Clean water has to reach the front brush roller of a scrubber, spread evenly over its length. The roller is 406 mm long and 70 mm across.

Measure from the middle of its axis: x ahead, y left, z up. A steel hood covers the roller, with its underside at z 39; the part is carried there. At x 28 the hood has a slot 10 mm wide, from y 150 to 175, through which the feed comes. The supply hose has an 8 mm bore and hangs straight above y 170. End plates stand at y ±207, and a debris tray begins at x 37.

The pump delivers 3 L/min of water with detergent. Bristles fling grit at everything nearby. Make it for 2,000 machines a year.

A bent tube carries the water and spreads it in one piece. It is stainless 304, 8 mm outside with a 1 mm wall: the hose pushes straight onto its end, and detergent won't rust the holes shut.

The tube comes down through the slot, turns once with a 16 mm radius, and runs across under the hood at x 28. There it touches the hood along its length, so it can be welded on. It clears the bristles by about 6 mm and the tray by 5. The far end at y −195 stays open for a plug, so it can be flushed.

Eight holes of 1.5 mm point down, about 47 mm apart, onto the roller's front flank. Together they open 14 mm², half the bore's 28 mm², so the far holes get nearly as much as the near ones. They cover 328 mm of the roller; the bristles must spread water to its ends.

The part in CadQuery (millimetres):

```python
"""Spray bar. The middle of the roller's axis lies at (200, 0, 64) here; x, y and z point as in the brief."""

import cadquery as cq

SPRAY_AT, SPRAY_Y, SPRAY_BEND = (228, 99), (170, -195), (36, 16)


def steps(a, b, count):
    return [a + (b - a) * k / count for k in range(count + 1)]


def spray_holes():
    return steps(SPRAY_Y[0] - 22, SPRAY_Y[1] + 15, 7)


(x, z), (y0, y1) = SPRAY_AT, SPRAY_Y
rise, bend = SPRAY_BEND

line = (
    cq.Workplane("YZ", origin=(x, 0, 0))
    .moveTo(y0, z + rise)
    .lineTo(y0, z + bend)
    .tangentArcPoint((y0 - bend, z), relative=False)
    .lineTo(y1, z)
)
bar = cq.Workplane("XY", origin=(x, y0, z + rise)).circle(4).circle(3).sweep(line)

holes = (
    cq.Workplane("XY", origin=(x, 0, z))
    .pushPoints([(0, y) for y in spray_holes()])
    .circle(1.5 / 2)
    .extrude(-5)
)

result = bar.cut(holes)
```
